A 0.4 kV switchboard is a row of steel panels 600 mm deep and 2200 mm high. This part closes the row at each end, where the bars from a transformer come in.

Measured from the front and from the floor:

- Four bars, three phases and neutral, each 100 mm high and 16 mm thick, pass through square to the wall. They are centred 478 mm from the front, at heights of 1705, 1830, 1955 and 2080 mm. Each phase carries 2309 A. Keep 20 mm clear of them.
- An insulating support, 150 x 550 mm, holds the bars on the inside with two M6 bolts, 423 and 533 mm from the front, 1892.5 mm high.
- A steel duct, 202 x 582 mm outside, meets the outer face round the bars.
- A control lead of 14 mm passes below the duct, at 420 mm, 1580 mm high.
- A shelf 300 mm deep, with a breaker and its bars, puts 900 N on the wall.
- Indoors. 80 a year, one piece for both ends.

With 2309 A in each phase, a separate hole for each bar would put a closed ring of steel round a single phase, and the changing field would heat it. So all four bars share one window, where their currents cancel.

The window is 70 x 520 mm. It leaves 27 mm beside the bars and 22.5 mm above and below them, more than the 20 mm required. The support covers it on all sides and is bolted through two 6.6 mm holes. A 20.4 mm hole takes the control lead and stays 11 mm below the duct.

The wall is a flat sheet of DC01, 2 mm thick, laser-cut to 600 x 2200 mm and powder coated like the case. With no folds it has no inside or outside, so the same piece closes either end. The shelf's load is slight: 900 / (300 x 2) = 1.5 MPa.

The model, in FreeCAD:

```python
"""LV end side."""

import FreeCAD as App
import Part
from FreeCAD import Vector


def about(size, middle=0):
    """The two ends of a size that is centred on middle."""
    return middle - size / 2, middle + size / 2


CLEAR = {4: 4.5, 6: 6.6, 8: 9, 10: 11, 12: 13.5, 16: 17.5}
CASE_T = 2
LV_D = 600
LV_H = 2200
MAIN_T = 16  # the bars are 100 x 16; each phase carries 1.44 A/mm2
LONG_Y = 454
LINK_Y, LINK_PITCH = LONG_Y + MAIN_T, 125
LINK_Z = [1705 + k * LINK_PITCH for k in range(4)]
LINK_MID = sum(LINK_Z) / 4
BAR_WINDOW = 70
LINK_WINDOW = 520
SUPPORT_THREAD = 6
SUPPORT_BOLTS = about(110)
TRIP_HOLE = (420, 1580)  # y and z at which the control lead passes the wall, under the duct
CONDUIT_D = 20
X = Vector(1, 0, 0)


def block(x, y, z):
    """A box between two values on each axis."""
    return Part.makeBox(x[1] - x[0], y[1] - y[0], z[1] - z[0], Vector(x[0], y[0], z[0]))


def boss(d, point, way, length):
    """A cylinder from a point along way."""
    return Part.makeCylinder(d / 2, length, Vector(*point), way)


y, z = LINK_Y + MAIN_T / 2, LINK_MID
side = block(about(CASE_T), (0, LV_D), (0, LV_H))

window = block(about(CASE_T), about(BAR_WINDOW, y), about(LINK_WINDOW, z))
corners = [e for e in window.Edges if abs(e.Length - CASE_T) < 1e-6]
window = window.makeFillet(8, corners)

holes = [boss(CLEAR[SUPPORT_THREAD], (-CASE_T / 2, y + v, z), X, CASE_T) for v in SUPPORT_BOLTS]
holes.append(boss(CONDUIT_D + 0.4, (-CASE_T / 2, *TRIP_HOLE), X, CASE_T))

result = side.cut([window] + holes)
Part.show(result)
```
